The part closes the back of a 50 mm sewer camera head and joins it to a flexible neck. Datum: the rear end face of the head's barrel; distances run backward from it.

- Barrel: 50 mm outside. From its end inward it has a 47 mm seal bore to 6 mm deep, then an M46 × 1 thread to 13.
- A 39 mm circuit board reaches back to 9.1 mm.
- Electrical socket: 14 mm shank, 18 mm flange seated at 28 mm facing rearward, held by a circlip at 17.5 mm. It seals on a 14 × 1.5 O-ring.
- Neck: an M20 × 1 nut, 30 mm across, that stops at 20 mm and seals with a 21 mm land on an 18.5 × 1.5 O-ring.

Skids slide on from behind, so nothing may exceed 50 mm. Loads are 200 N of pull and 100 m of water. The neck is unscrewed in the field. 600 a year.

Seals, threads and spanner holes set every wall here; strength hardly matters. At its relief the nipple has π/4 × (18.6² − 14.1²) = 116 mm², so 200 N is under 2 MPa. The water's 1 MPa makes about 1 × 22.3 / 1.8 = 12 MPa in the 1.8 mm wall under the plug's seal.

I turn it from 303 stainless, because gritty hands will work the M20 thread for years and aluminium would wear. Plug and bores come from one chucking, which keeps them true to each other.

The plug carries an O-ring groove of 44.6 mm, which squeezes a 1.5 mm cord by a fifth in the 47 mm bore. Further into the barrel comes the M46 thread. The nipple's thread relief, 18.6 mm across, doubles as the neck seal's groove. A 16.5 mm counterbore in the nipple's mouth takes the socket's O-ring under its flange.

Inside, a 41 mm bore clears the board. Outside, a cone of about 45 degrees with a 4 mm rounded shoulder lets the head slide back over pipe joints.

Both threads are right-handed, so on a smooth cap a spanner on the neck's nut could unscrew the cap from the barrel instead and let water in. The 50 mm band therefore has two opposite holes for a 5 mm pin spanner, which holds the cap while the nut is turned. They are 5.2 mm wide and 3 mm deep with flat floors, centred 5 mm behind the barrel's end, and leave 1.5 mm over the 41 mm bore. Even a whole ring that thin would see only 1 × 22 / 1.5 = 15 MPa from the water.

The model, in CadQuery:

```python
"""Rear cap. z runs forward from the camera's tilt axis: the barrel's rear end face is at z = -122, and backward is -z."""

import cadquery as cq

LEAD_IN = 0.4
HEAD_D = 50
HEAD_L = 154
FACE_Z = 21
SEAL_BORE, SEAL_GROOVE, GROOVE_W = 14.1, 16.5, 2.15
BARREL_BACK = -122
CAP_BACK = -142
BARREL_THREAD, CAP_THREAD = 46, 20
CAP_SHOULDER = (HEAD_D, FACE_Z - HEAD_L)
SHOULDER_R = 4
SPANNER_HOLE, SPANNER_DEEP, SPANNER_Z = 5.2, 3, BARREL_BACK - 5  # a 5 mm pin spanner holds the cap while the neck is unscrewed
PLUG_LAND, PLUG_RELIEF, PLUG_L, PLUG_GROOVE, PLUG_SEAL = 4.5, 6.5, 11.5, 44.6, 1.2


def barrel_plug(z):
    """The spigot that screws into the barrel, from its shoulder at z: its outline and its two grooves."""
    outline = [(46.9, 0), (46.9, PLUG_LAND), (BARREL_THREAD, PLUG_LAND), (BARREL_THREAD, PLUG_L - 0.7), (BARREL_THREAD - 1.4, PLUG_L)]
    spans = [(PLUG_SEAL, PLUG_SEAL + GROOVE_W), (PLUG_LAND, PLUG_RELIEF)]
    return [(d, z + h) for d, h in outline], [(PLUG_GROOVE, z + a, z + b) for a, b in spans]


CAP_PLUG, CAP_PLUG_GROOVES = barrel_plug(BARREL_BACK)
NIPPLE_Z = CAP_BACK - 8
CAP_OUT = [(CAP_THREAD - 1.4, NIPPLE_Z), (CAP_THREAD, NIPPLE_Z + 0.7), (CAP_THREAD, CAP_BACK), (31, CAP_BACK), CAP_SHOULDER, (HEAD_D, BARREL_BACK)] + CAP_PLUG
CAP_GROOVES = CAP_PLUG_GROOVES + [(CAP_THREAD - 1.4, CAP_BACK - 2, CAP_BACK)]
CAP_FLOOR = -139.5
CAP_IN = [(SEAL_GROOVE + 0.6, NIPPLE_Z), (SEAL_GROOVE, NIPPLE_Z + LEAD_IN), (SEAL_GROOVE, NIPPLE_Z + GROOVE_W), (SEAL_BORE, NIPPLE_Z + GROOVE_W),
          (SEAL_BORE, CAP_FLOOR), (28, CAP_FLOOR), (41, -133.5), (41, BARREL_BACK + PLUG_L)]

cap = (
    cq.Workplane("XZ")
    .polyline([(d / 2, z) for d, z in CAP_OUT + CAP_IN[::-1]])
    .close()
    .revolve(360, (0, 0), (0, 1))
)
for d, z0, z1 in CAP_GROOVES:
    cap = cap.cut(cq.Workplane("XY", origin=(0, 0, z0)).circle(HEAD_D).circle(d / 2).extrude(z1 - z0))

# the shoulder is the rear one of the two edges at the full diameter
cap = cap.edges("%CIRCLE").edges(cq.selectors.RadiusNthSelector(-1)).edges("<Z").fillet(SHOULDER_R)

spanner_hole = (
    cq.Workplane("XZ", origin=(0, HEAD_D / 2, SPANNER_Z))
    .circle(SPANNER_HOLE / 2)
    .extrude(SPANNER_DEEP, both=True)
)
result = cap.cut(spanner_hole).cut(spanner_hole.mirror("XZ"))
```
